This is the base of a small robot's two-jaw gripper, and it has to hold a servo and two jaw pivots in exact relation, because a pinion on the servo drives one jaw directly. From the servo's middle, the pinion's axis is 10 mm to the left and the pivots are 21 mm to each side and 22.45 mm ahead; a centre distance of 25 mm must hold within 0.2 mm, against tooth forces of 64 N. The servo's case is 40 × 20 mm, with flange holes at ±24 and ±5 mm; it stands on top with its output pointing down, and the jaws run 9.7 mm below its flange. Each pivot bush has a 6.95 mm spigot and an M3 screw from below, and a bracket above has holes at ±5 mm, 19 and 37 mm behind. Build 100 a year, as light as practical.

Gear spacing decides how this plate is made. The servo's window and both pivot seats are cut in one set-up, so their relation doesn't depend on re-clamping. The window has only 0.1 mm of play each way and so locates the servo itself. A 0.4 mm chamfer leads the case in, and notches at both ends pass the flange's ribs.

The plate hangs at the end of an arm, so I rout it from 6.35 mm ABS sheet. It is light, yet thick enough to tap 4-40 for the servo and the bracket.

A plain thread in ABS would not hold a pivot well. Each pivot has a 7 mm seat from below, 2.35 mm deep, which centres the bush's spigot. Above it is a 4 mm hole for an M3 metal insert, and the screw draws the spigot against that metal.

The plate is 74 mm wide beside the servo and narrows to 38 mm behind, where it carries only the bracket.

The model, in CadQuery:

```python
"""Gripper plate."""

import math
import cadquery as cq

UNC4 = (2.85, 0.635)  # 4-40 UNC
INSIDE_R = 1.6
SERVO_L, SERVO_W, SERVO_MID = 40.0, 20.0, 10.0
SERVO_HOLES = (48.0, 10.0)
NOTCH_W = 4.4
NOTCH_L = 3.6
BRACKET_HOLES = [(x, y) for x in (-5.0, 5.0) for y in (19.0, 37.0)]
PLATE_T, PLATE_W, PLATE_BACK, PLATE_TAIL_W, PLATE_TAIL = 6.35, 74.0, 23.5, 38.0, 44.0
PLATE_CORNER, PLATE_NOSE, PLATE_THROAT = -13.0, (25.0, -28.5), (16.0, -22.5)
PLATE_HOLES, SPARE_HOLE = [(32.0, 18.5), (32.0, -10.0)], 2.5
GRIP_WINDOW_PLAY, GRIP_LEAD = 0.1, 0.4
MESH_TEETH, MESH_MODULE = 42, 1.0
SECTOR_TEETH = 30
PINION_TEETH, PINION_MODULE = 10, 1.25
JAW_X = MESH_TEETH * MESH_MODULE / 2
PINION_SPAN = (SECTOR_TEETH + PINION_TEETH) * PINION_MODULE / 2
PINION_ANGLE = math.degrees(math.acos((SERVO_MID - JAW_X) / PINION_SPAN))
JAW_Y = -PINION_SPAN * math.sin(math.radians(PINION_ANGLE))
INSERT_D, INSERT_L = 4.0, 4.0  # M3 heat-set insert
SPIGOT_SEAT = 7.0
SPIGOT_L = PLATE_T - INSERT_L
SERVO_SCREWS = [(SERVO_MID + i * SERVO_HOLES[0] / 2, j * SERVO_HOLES[1] / 2) for i in (-1, 1) for j in (-1, 1)]


def servo_window(play):
    """The body's opening about its middle, notched for the flange's ribs."""
    notches = cq.Workplane("XY").slot2D(SERVO_L + 2 * NOTCH_L + NOTCH_W / 2, NOTCH_W).extrude(-PLATE_T)
    return (
        cq.Workplane("XY")
        .rect(SERVO_L + 2 * play, SERVO_W + 2 * play)
        .extrude(-PLATE_T)
        .edges("|Z")
        .fillet(INSIDE_R)
        .union(notches)
    )


GRIP_SERVO_SCREWS = [(x - SERVO_MID, y) for x, y in SERVO_SCREWS]
JAW_PIVOTS = [(JAW_X, JAW_Y), (-JAW_X, JAW_Y)]
PLATE_SPARE_HOLES = [(s * x, y) for x, y in PLATE_HOLES for s in (-1, 1)]

side = [
    PLATE_NOSE,
    (PLATE_W / 2, PLATE_CORNER),
    (PLATE_W / 2, PLATE_BACK),
    (PLATE_TAIL_W / 2, PLATE_BACK),
    (PLATE_TAIL_W / 2, PLATE_TAIL),
]
part = (
    cq.Workplane("XY")
    .moveTo(-PLATE_THROAT[0], PLATE_NOSE[1])
    .threePointArc((0, PLATE_THROAT[1]), (PLATE_THROAT[0], PLATE_NOSE[1]))
    .polyline(side + [(-x, y) for x, y in reversed(side)], includeCurrent=True)
    .close()
    .extrude(-PLATE_T)
    .edges("|Z")
    .fillet(4)
    .cut(servo_window(GRIP_WINDOW_PLAY))
)
window_rim = part.faces(">Z").val().innerWires()[0].Edges()
part = part.newObject(window_rim).chamfer(GRIP_LEAD)

spigot_seats = (
    cq.Workplane("XY", origin=(0, 0, -PLATE_T))
    .pushPoints(JAW_PIVOTS)
    .circle(SPIGOT_SEAT / 2)
    .extrude(SPIGOT_L)
)
result = (
    cq.Workplane("XY")
    .add(part.val())
    .pushPoints(GRIP_SERVO_SCREWS + BRACKET_HOLES)
    .hole(UNC4[0])
    .pushPoints(JAW_PIVOTS)
    .hole(INSERT_D)
    .cut(spigot_seats)
    .pushPoints(PLATE_SPARE_HOLES)
    .hole(SPARE_HOLE)
)
```
